A plotter's carriage rolls along a 20 mm beam between two plates. This is the rear one. Datum: the beam's centre, on the carriage's centre line. The plate's front face lies 12 mm behind it.

- A stepper sits on the rear face, centred 22 mm up: body 42.3 mm square, pilot 22 mm, M3 threads 4.5 mm deep on a 31 mm square.
- Two M5 wheel axles arrive at ±21 mm, 15.9 mm up. They reach 5.5 mm past the front face.
- Two more, at ±21 mm, 15.9 mm down, pass right through. Each turns in an eccentric spacer with 0.5 mm throw and a 6.92 mm collar, to set the wheels' preload.
- A cable clip needs an M3 thread 20 mm to the right, 48 mm up.

Belt pull at the motor: up to 30 N. The machine's frame comes within 43 mm on each side, and other motors pass 42 mm below. 2,000 a year.

The motor decides this plate. Its body reaches 21.15 to each side and covers part of the upper axle holes, so no nut fits behind them. The axles must screw into the plate itself. That sets the thickness: 6 mm of 5052 aluminium takes their 5.5 of thread and keeps the ends below the motor's face.

The outline, 58 x 80 with R5 corners, and the 22.5 pilot hole are laser cut. The other holes are drilled in one jig, since wheels and motor must agree. Countersunk M3 x 10 screws from the front leave 10 − 6 = 4 in the motor's 4.5 of thread.

The lower seats are reamed to 7 for the collars. They lie at ±20.5, half a millimetre inside the axles, so turning a spacer from its middle position moves the wheel up or down by up to 0.5. About 5 mm of metal remains between each seat and the edge.

The part in CadQuery (millimetres):

```python
"""Motor plate, seen from the front: x to the right and y up from the beam's centre. z = 0 is the rear face, 18 behind that centre, and z points forward."""

import math
import cadquery as cq

CLEAR = {3: 3.4, 4: 4.5, 5: 5.5}
SUNK = {3: (6.72, 1.86, 2)}
LEAD_IN = 0.3  # chamfer where an axle or a pin enters
PROFILE = 20
SLOT_MOUTH = 9.2
MOTOR_HOLES = 31
PILOT_HOLE = 22.5
WHEEL_D = 15.2
WHEEL_TREAD = 5.8
WHEEL_OFF = PROFILE / 2 + WHEEL_D / 2 - (SLOT_MOUTH - WHEEL_TREAD) / 2  # axle from the profile's centre
ECCENTRIC = 0.5
ECCENTRIC_SEAT = 7
HEAD_R = 5
CARRIAGE_WHEELS = 42
MOTOR_PLATE_W, MOTOR_PLATE_T, MOTOR_PLATE_TOP, MOTOR_PLATE_BOTTOM = 58, 6, 55, -25
X_MOTOR_UP = 22
CONDUIT_SCREW = (20, 48)
SIDES = (-1, 1)
MOTOR_CORNERS = [(i * MOTOR_HOLES / 2, j * MOTOR_HOLES / 2) for i in SIDES for j in SIDES]
UPPER_AXLES = [(s * CARRIAGE_WHEELS / 2, WHEEL_OFF) for s in SIDES]
LOWER_AXLES = [(s * CARRIAGE_WHEELS / 2, -WHEEL_OFF) for s in SIDES]
ECCENTRIC_SEATS = [(x + math.copysign(ECCENTRIC, -x), y) for x, y in LOWER_AXLES]
X_MOTOR_SCREWS = [(x, X_MOTOR_UP + y) for x, y in MOTOR_CORNERS]


plate = (
    cq.Workplane("XY")
    .moveTo(0, (MOTOR_PLATE_TOP + MOTOR_PLATE_BOTTOM) / 2)
    .rect(MOTOR_PLATE_W, MOTOR_PLATE_TOP - MOTOR_PLATE_BOTTOM)
    .extrude(MOTOR_PLATE_T)
    .edges("|Z")
    .fillet(HEAD_R)
    .faces(">Z")
    .workplane(origin=(0, 0, 0))
    .pushPoints([(0, X_MOTOR_UP)])
    .hole(PILOT_HOLE)
    .pushPoints(X_MOTOR_SCREWS)
    .cskHole(CLEAR[3], SUNK[3][0], 90)
    .pushPoints(ECCENTRIC_SEATS)
    .hole(ECCENTRIC_SEAT)
    .pushPoints([CONDUIT_SCREW])  # M3
    .hole(3)
    .pushPoints(UPPER_AXLES)  # M5
    .cskHole(5, 5 + 2 * LEAD_IN, 90)
)

result = plate
```
